- This gear turns the hollow input shaft of a robot's waist reducer; cables pass through its middle.
- It meshes with a 26-tooth pinion, module 1.5, 20° pressure angle, 18 wide, at 90 mm centres.
- Datum: the shaft's seat, z = 0. From it rises a Ø57.97 spigot, 14 high. Six M5 threads lie on Ø72, 10 deep, for screws 16 long.
- The chamber is Ø152 inside, and its roof is at z = 18. The pinion's teeth reach from z = -1.5 to z = 16.5.
- Torque on the gear: 15 N m rated and 38 at peak, both ways, at up to 680 rpm.
- It runs in grease, with no access short of taking the arm apart.
- Play at the teeth shows at the tool, so keep it small.
- Yearly need: 300.

Centres of 90 mm and a 26-tooth pinion at module 1.5 fix 94 teeth: (94 + 26) × 1.5 / 2 = 90. The tip circle is Ø144, which leaves 4 mm to the chamber wall.

At peak the teeth carry 38 / 0.0705 = 540 N. Over a 15 mm face that is only about 50 MPa at the root, so wear decides the material, not strength. The gear cannot be reached in service, so it is hobbed in 16MnCr5 and case-hardened. The Ø58 bore is ground after hardening to run true on the spigot.

The pinion is 3 mm wider, which allows for some error in height. Each tooth is thinned by 0.1 mm for running clearance. With 3 mm between gear and roof, the six M5 heads are sunk in 5.5 mm counterbores. That leaves 9.5 mm under each head and 6.5 mm of screw in the shaft.

The part in FreeCAD (millimetres):

```python
"""Centre gear."""

import math
import FreeCAD as App
import Part
from FreeCAD import Vector

LEAD = 0.5  # lead-in chamfer of seats and spigots
CLEAR = {3: 3.4, 4: 4.5, 5: 5.5, 6: 6.6, 8: 9, 10: 11, 16: 18, 20: 22}  # ISO 273
SINK = {3: 6, 4: 8, 5: 9.5, 6: 11}  # counterbores and spot faces
GEARS = {"module": 1.5, "wheel": 94, "width": 15, "bore": 58, "circle": 72, "backlash": 0.1}


def polar(r, angle, z=0):
    return Vector(r * math.cos(math.radians(angle)), r * math.sin(math.radians(angle)), z)


def ring(z, circle, count, start=0):
    return [polar(circle / 2, start + 360 * k / count, z) for k in range(count)]


def involute_flank(module, teeth, backlash):
    """One flank of a 20 degree tooth from root to tip, as (radius, angle from the tooth's middle)."""
    pitch, alpha = module * teeth / 2, math.radians(20)
    base, root, tip = pitch * math.cos(alpha), pitch - 1.25 * module, pitch + module
    half = (math.pi * module / 2 - backlash) / (2 * pitch) + math.tan(alpha) - alpha
    flank = []
    for k in range(6):
        r = root + (tip - root) * k / 5
        a = math.acos(min(base / r, 1))
        flank.append((r, math.degrees(half - math.tan(a) + a)))
    return flank


def spline(points):
    curve = Part.BSplineCurve()
    curve.interpolate(points)
    return curve.toShape()


def spur_outline(teeth):
    flank, step, edges = involute_flank(GEARS["module"], teeth, GEARS["backlash"]), 360 / teeth, []
    for k in range(teeth):
        up = [polar(r, k * step - a) for r, a in flank]
        down = [polar(r, k * step + a) for r, a in flank[::-1]]
        following = polar(flank[0][0], ((k + 1) % teeth) * step - flank[0][1])
        edges += [
            spline(up),
            Part.LineSegment(up[-1], down[0]).toShape(),
            spline(down),
            Part.LineSegment(down[-1], following).toShape(),
        ]
    return Part.Face(Part.Wire(edges))


gear = spur_outline(GEARS["wheel"]).extrude(Vector(0, 0, GEARS["width"]))
gear = gear.cut(Part.makeCylinder(GEARS["bore"] / 2, GEARS["width"] + 2, Vector(0, 0, -1)))
gear = gear.Solids[0]
rims = [e for e in gear.Edges if type(e.Curve) is Part.Circle and abs(e.Curve.Radius - GEARS["bore"] / 2) < 1e-3]
gear = gear.makeChamfer(LEAD, rims)

holes = []
for p in ring(GEARS["width"], GEARS["circle"], 6):
    drill = Part.makeCylinder(CLEAR[5] / 2, GEARS["width"] + 2, p + Vector(0, 0, 1), Vector(0, 0, -1))
    sink = Part.makeCylinder(SINK[5] / 2, 5.5 + 1, p - Vector(0, 0, 5.5))
    holes.append(drill.fuse(sink))
gear = gear.cut(Part.makeCompound(holes))

result = gear
Part.show(result)
```
